A robot's wire feeder, 4.4 kg, is live at welding voltage and stands on an insulating pad on a painted steel shelf. Four M6 button-head screws hold it from below, and each needs an insulator that keeps screw and head off the shelf. With the shelf's underside as z = 0, the shelf is 5 mm thick with Ø10 holes, the pad, 4 mm of acetal, lies on top of it, and the screw's head, at most Ø11.4, pulls upward from beneath. The feeder shakes with the arm, so the screws must stay tight; 1,600 pieces a year.

The insulator is squeezed under a screw head for years. A soft plastic would creep there and let the screw loosen, so it is phenolic laminate, turned from rod. The acetal pad lies in the same grip and will still give a little, so the screws also go in with threadlocker.

The screws are tightened to 1 N m and no more. Each then pulls with about 0.83 kN, and the four together with over seventy times the feeder's weight. A standard M6 button head is Ø10.5 or a little less, so nearly all its face lies over the shelf's hole, and its whole pull can shear the flange at the hole's edge, at 13 MPa. At the 10 N m usual for an M6 it would be 133 MPa, too much for a rod whose layers run along the screw: the flange could break and put the shelf at welding voltage.

It is a small flanged bush. The flange is Ø16 and 2 thick, and stands out 2.3 mm beyond the largest head all round. If the screw sits off centre in its bore, 2 mm is left at the narrowest place, so the head can't touch the shelf. The neck is Ø9.7, which drops into the Ø10 hole by hand although laminate holds no fine size. Its 6.6 bore clears the screw and leaves a wall of 1.55 mm.

The neck is 4.5 long in a 5 mm shelf. If it were longer than the shelf is thick, it would push against the pad, and the screw would clamp the feeder to the bush instead of to the shelf. The 0.5 mm left free lets the flange bear on the shelf.

The model, in CadQuery:

```python
"""Feeder bush."""

import cadquery as cq

CLEAR = {3: 3.4, 4: 4.5, 5: 5.5, 6: 6.6, 8: 9, 10: 11}

SHELF_THICKNESS = 5
FEEDER_BUSH_D = 10

flange = cq.Workplane("XY").circle(16 / 2).extrude(-2).edges("%CIRCLE").chamfer(0.3)

spigot = (
    cq.Workplane("XY")
    .circle((FEEDER_BUSH_D - 0.3) / 2)
    .extrude(SHELF_THICKNESS - 0.5)
    .faces(">Z")
    .edges()
    .chamfer(0.3)
)

bush = flange.union(spigot).faces(">Z").workplane(origin=(0, 0, 0)).hole(CLEAR[6])

result = bush
```
